- Outer support for the pins of a drone's two folding blades, so that no pin hangs from one end only.
- Datum: rotor axis.
- Pins: 5 mm, parallel to the axis, 24.5 mm each side of it. A clip on each pin lies just outside this piece.
- It is clamped on a central post, 11 mm wide along the pins' line and 22.6 across it, by two M3 screws 8 mm each side of the axis, across the pins' line.
- Blade eyes 20 mm across turn above it, between it and the hub, on spring washers 10 mm across. Each washer pushes down on it with 25 N.
- At 5,000 rpm each pin pulls outward on it with about 475 N.
- It spins in rain and dust, and its weight must be balanced.
- Needed: 12,000 a year.

Nearly all the load lies in the plate's own plane, so a flat plate is enough: 7075 sheet, 2.5 mm thick, laser-cut. Only the two pin holes need accuracy. They are drilled and reamed in a jig to 5.05 mm, so the plate slips over both pins and still shares their load.

At the pins it bears 475 / (5 x 2.5) = 38 MPa. The outline is a lozenge, 19 mm wide round the pins and 23 in the middle, where the screws pass.

A window of 8.5 x 15 mm on each side of the post takes out 1.8 g in all. The strips left beside it are together at least 5.7 mm wide, so they carry 475 / (5.7 x 2.5) = 33 MPa. A spring washer's 25 N, 18.5 mm out from the window's inner end, bends them with at most 25 x 18.5 x 6 / (5.7 x 2.5²) = 78 MPa more. Together that is 111 MPa, far below what 7075 bears. Corners of 1.5 mm radius keep cracks from starting. Being symmetrical, the plate adds no imbalance.

The model, in CadQuery:

```python
"""Blade plate. z points up the rotor's axis, and the pins lie along x. The plate's upper face, toward the blades, is at z = -67."""

import math
import cadquery as cq

SIDES = (1, -1)
CLEAR = {2: 2.4, 2.2: 2.6, 2.5: 2.9, 2.9: 3.4, 3: 3.4, 4: 4.5}  # clearance holes
BELL_BOTTOM = -53
HUB_T, HUB_W, HUB_GAP, PLATE_T, HUB_SCREW_Y, BLADE_PIVOT, BLADE_PIN = 6, 19, 6.5, 2.5, 8, 24.5, 5
HUB_NECK = 1.5
HUB_MIDDLE = 23
HUB_WINDOW = (6, 14.5, 7.5)
HUB_TOP = BELL_BOTTOM - HUB_NECK
PLATE_Z = HUB_TOP - HUB_T - HUB_GAP


def polar(r, degrees):
    return r * math.cos(math.radians(degrees)), r * math.sin(math.radians(degrees))


def hub_plan(z):
    """A lozenge, tangent to the round at each pin and to a larger one in the middle."""
    lean = math.degrees(math.asin((HUB_MIDDLE - HUB_W) / 2 / BLADE_PIVOT))
    (u, v), (a, b) = polar(HUB_MIDDLE / 2, 90 - lean), polar(HUB_W / 2, 90 - lean)
    return (
        cq.Workplane("XY", origin=(0, 0, z))
        .moveTo(u, v)
        .lineTo(BLADE_PIVOT + a, b)
        .threePointArc((BLADE_PIVOT + HUB_W / 2, 0), (BLADE_PIVOT + a, -b))
        .lineTo(u, -v)
        .threePointArc((0, -HUB_MIDDLE / 2), (-u, -v))
        .lineTo(-BLADE_PIVOT - a, -b)
        .threePointArc((-BLADE_PIVOT - HUB_W / 2, 0), (-BLADE_PIVOT - a, b))
        .lineTo(-u, v)
        .threePointArc((0, HUB_MIDDLE / 2), (u, v))
        .close()
    )


def make_blade_plate():
    inner, outer, half = HUB_WINDOW
    windows = (
        cq.Workplane("XY", origin=(0, 0, PLATE_Z - PLATE_T))
        .pushPoints([(s * (inner + outer) / 2, 0) for s in SIDES])
        .rect(outer - inner, 2 * half)
        .extrude(PLATE_T)
        .edges("|Z")
        .fillet(1.5)
    )
    return (
        hub_plan(PLATE_Z - PLATE_T)
        .extrude(PLATE_T)
        .cut(windows)
        .faces(">Z")
        .workplane(origin=(0, 0, PLATE_Z))
        .pushPoints([(s * BLADE_PIVOT, 0) for s in SIDES])
        .hole(BLADE_PIN + 0.05)
        .faces(">Z")
        .workplane(origin=(0, 0, PLATE_Z))
        .pushPoints([(0, s * HUB_SCREW_Y) for s in SIDES])
        .hole(CLEAR[3])
    )


result = make_blade_plate()
```
